- Right half of a humanoid's chest. It carries circuit boards on its back and lets the right arm's cables through.
- Datum: the centre line, at the shoulder bar's axis; (outward, down) in mm.
- It is screwed to a flat spine at (6, 104) and (6, 176), and meets the other half on the centre line.
- Board holes, 3.2 mm: motor bridge (61.5 and 98.5, 67.5 and 104.5); half of a second bridge (18.5, 45.5 and 82.5); servo board (42.5, 47.5, 103 and 160); half of the controller (6.5, 95 and 167).
- The boards need 5 mm of air under them.
- Harness: about 10 mm across, passing near (80, 141).
- Keep 30 mm below the datum for a head clamp, and within 160 mm of the centre line for the arm.
- The print bed is 200 x 200 mm. Five a year, indoors.

Light boards on a flat panel need little strength, so this is a 4 mm PETG plate with three walls and 15 percent infill. It prints face down with its bosses up, without supports. At about 119 x 154 mm it fits the bed; both halves in one piece would not.

Eleven bosses, 6 mm across and 5 mm high, give the boards their air and take tapping screws. The bridges' holes run right through the plate; the others stop 2 mm short of its face.

The harness leaves by a slanted slot 11 mm wide and 47 mm long, long enough to feed plugs through one after another. Five upright slots let air past the boards and save plastic. They lie between the columns of bosses, with 2 mm or more beside each boss.

The inner edge stops 0.15 mm short of the centre line, so the halves don't fight at the seam.

CAD program (OpenSCAD, mm):

```openscad
// Right chest plate.

$fn = 96;
eps = 0.01;

RIGHT = -1;
M3_CLEAR = 3.4;
PILOT = 2.4;
CHEST_T = 4;
CHEST_SEAM = 0.15;
CHEST_EDGE = [[45, -39], [74, -43], [99, -50], [114, -61], [119, -77], [115, -103], [105, -133], [92, -156], [76, -173], [55, -185], [27, -191]];
CHEST_TOP = -38;
CHEST_LOW = -192;
CHEST_CORNER_R = 4;
CHEST_SLOTS = [
    [[14, -92], [14, -138], 5],
    [[33, -74], [33, -164], 9],
    [[52, -73], [52, -164], 9],
    [[71, -73], [71, -120], 9],
    [[89, -72], [89, -99], 9],
    [[93, -121], [75, -152], 11]
];
SPINE_SCREWS = [for (x = [-6, 6], z = [-104, -176]) [x, z]];
BOSS_D = 6;
BOSS_H = 5;
DRIVER_PITCH = 37;
DRIVERS = [[-80, -86], [0, -64], [80, -86]];
SERVO_BOARD_AT = [-40, -110];
SERVO_BOARD_HOLES = [for (y = [-50, 7, 62.5]) [2.5, y]];
CONTROLLER_PITCH = [49, 72];
CONTROLLER_AT = [18, -131];

function grid(middle, pitch) =
    [for (a = [-1, 1], b = [-1, 1]) [middle[0] + a * pitch[0] / 2, middle[1] + b * pitch[1] / 2]];

function on_side(points, side) = [for (p = points) if (p[0] * side > 0) p];

side = RIGHT;
DRIVER_BOSSES = on_side([for (middle = DRIVERS) each grid(middle, [DRIVER_PITCH, DRIVER_PITCH])], side);
OTHER_BOSSES = on_side(concat(
    [for (p = SERVO_BOARD_HOLES) [SERVO_BOARD_AT[0] - p[0], SERVO_BOARD_AT[1] + p[1]]],
    grid(CONTROLLER_AT, CONTROLLER_PITCH)
), side);

// Speed at time t of the parabola through a, b and c, timed by chord length.
function speed(a, b, c, t) =
    let (h = norm(b - a), k = norm(c - b),
         v = (b - a) / h, w = (c - b) / k,
         u = v + (w - v) * (2 * t - h) / (h + k))
    abs(u[0]) + abs(u[1]);

// Settles the inner tangents m until the curvature is continuous.
function relax(h, d, m, rounds) =
    rounds == 0 ? m :
    let (n = len(h))
    relax(h, d, [
        for (i = [0:n])
            i == 0 || i == n ? m[i] :
            (3 * (h[i] * d[i - 1] + h[i - 1] * d[i]) - h[i] * m[i - 1] - h[i - 1] * m[i + 1])
                / (2 * (h[i - 1] + h[i]))
    ], rounds - 1);

// A smooth cubic curve through the points p, with given directions at its ends.
// The parabola through the first three points sets the speed at both ends.
function spline(p, first, last, steps = 32) =
    let (n = len(p) - 1,
         h = [for (i = [0:n - 1]) norm(p[i + 1] - p[i])],
         d = [for (i = [0:n - 1]) (p[i + 1] - p[i]) / h[i]],
         total = h * [for (x = h) 1],
         t0 = first * speed(p[0], p[1], p[2], 0),
         t1 = last * speed(p[0], p[1], p[2], total),
         m = relax(h, d, [t0, for (i = [1:n - 1]) d[i], t1], 50))
    [
        for (i = [0:n - 1], j = [0:steps - 1])
            let (s = j / steps)
            p[i] * pow(1 - s, 2) * (1 + 2 * s) + p[i + 1] * s * s * (3 - 2 * s)
                + h[i] * s * (1 - s) * ((1 - s) * m[i] - s * m[i + 1]),
        p[n]
    ];

module outline() {
    r = CHEST_CORNER_R;
    edge = spline(
        concat([[CHEST_SEAM, CHEST_TOP]], CHEST_EDGE, [[CHEST_SEAM, CHEST_LOW]]),
        [1, 0], [-1, 0]
    );
    polygon(concat(
        // rounded top corner at the seam
        [for (i = [0:24])
            let (a = 180 - i * 90 / 24)
            [CHEST_SEAM + r + r * cos(a), CHEST_TOP - r + r * sin(a)]],
        [for (p = edge) if (p[0] > CHEST_SEAM + r + eps || p[1] < CHEST_TOP - r) p]
    ));
}

module slot(start, end, width) {
    hull() {
        translate(start) circle(d = width);
        translate(end) circle(d = width);
    }
}

// A cylinder along +Y from height y.
module rod(d, p, y, length) {
    translate([p[0], y, p[1]])
        rotate([-90, 0, 0])
            cylinder(d = d, h = length);
}

module plate() {
    translate([0, CHEST_T, 0])
        rotate([90, 0, 0])
            linear_extrude(CHEST_T)
                difference() {
                    outline();
                    for (s = CHEST_SLOTS) slot(s[0], s[1], s[2]);
                }
}

difference() {
    union() {
        mirror([1, 0, 0]) plate();
        for (p = concat(DRIVER_BOSSES, OTHER_BOSSES))
            rod(BOSS_D, p, CHEST_T - eps, BOSS_H + eps);
    }
    for (p = DRIVER_BOSSES)
        rod(PILOT, p, -eps, CHEST_T + BOSS_H + 2 * eps);
    for (p = OTHER_BOSSES)
        rod(PILOT, p, CHEST_T - 2, BOSS_H + 2 + eps);
    for (p = on_side(SPINE_SCREWS, side))
        rod(M3_CLEAR, p, -eps, CHEST_T + 2 * eps);
}
```
